A laboratory pump's motor drives exchangeable pump heads through this part, which must let a head be pushed on and pulled off along the shaft without tools at the joint. Measured from the motor's mounting face, the motor shaft is 6.35 mm in diameter and 21 mm long, with a flat 0.5 mm deep from 5 mm outward; the head's 12 mm shaft ends at 24.4 mm in a chamfered tang 3.4 mm wide and 6.5 mm long, and a fixed sleeve around both leaves 33 mm of diameter as far as 31 mm out. It passes 1 N m both ways at up to 100 rpm, may get wet when the head leaks, should lose no more than about 6° at a reversal, and is needed 3,000 times a year.

The head has to plug in blind, so its end of the coupling is an open slot and only the motor's end is fixed.

The slot is 4.0 mm wide for the 3.4 mm tang. That 0.3 mm a side accepts small errors between the two shafts and costs about 6° at a reversal. Its mouth flares to 5.6 mm to catch the tang. At 6.6 mm deep it leaves 0.5 mm beyond the tang's tip, so the motor's bearings get no end thrust.

The 6.35 mm bore grips 12.5 mm of motor shaft. An M4 set screw, 6 mm from the end, lands on the flat and cannot slip round. With 18 mm outside, the wall gives that screw 5.8 mm of thread and hides a 6 mm screw, so nothing sticks out as it turns.

At 1 N m the tang's edges press with 1,000 / 11.5 = 87 N each. Stainless 303 bears that, resists leaks and cuts freely, which suits a part turned from bar and then slotted.

The model, in OpenSCAD:

```openscad
// Coupling. Takes the head's tang with 0.3 of play a side, in a slot with a flared mouth
// z = 0 is the motor's end, 8.5 mm out from the motor's mounting face; z points to the head

$fn = 96;

MOTOR_SHAFT = [6.35, 21];
SLOT = [4, 6.6];
TANG_LEAD = 0.8;
COUPLING_D = 18;
COUPLING_L = 22;
COUPLING_SCREW = 6;
CHAMFER = 0.3;
eps = 0.01;

// A tube with its outer edges chamfered.
module ring(bore, outside, length, edge) {
    rotate_extrude()
        polygon([
            [bore / 2, 0],
            [outside / 2 - edge, 0],
            [outside / 2, edge],
            [outside / 2, length - edge],
            [outside / 2 - edge, length],
            [bore / 2, length]
        ]);
}

module slot() {
    half = SLOT[0] / 2;
    polygon([
        [half, COUPLING_L - SLOT[1]],
        [half, COUPLING_L - TANG_LEAD],
        [half + TANG_LEAD, COUPLING_L],
        [half + TANG_LEAD, COUPLING_L + eps],
        [-half - TANG_LEAD, COUPLING_L + eps],
        [-half - TANG_LEAD, COUPLING_L],
        [-half, COUPLING_L - TANG_LEAD],
        [-half, COUPLING_L - SLOT[1]]
    ]);
}

difference() {
    ring(MOTOR_SHAFT[0], COUPLING_D, COUPLING_L, CHAMFER);
    rotate([90, 0, 0])
        linear_extrude(height = 2 * COUPLING_D, center = true)
            slot();
    // M4 set screw
    translate([0, 0, COUPLING_SCREW])
        rotate([-90, 0, 0])
            cylinder(d = 4, h = COUPLING_D);
}
```
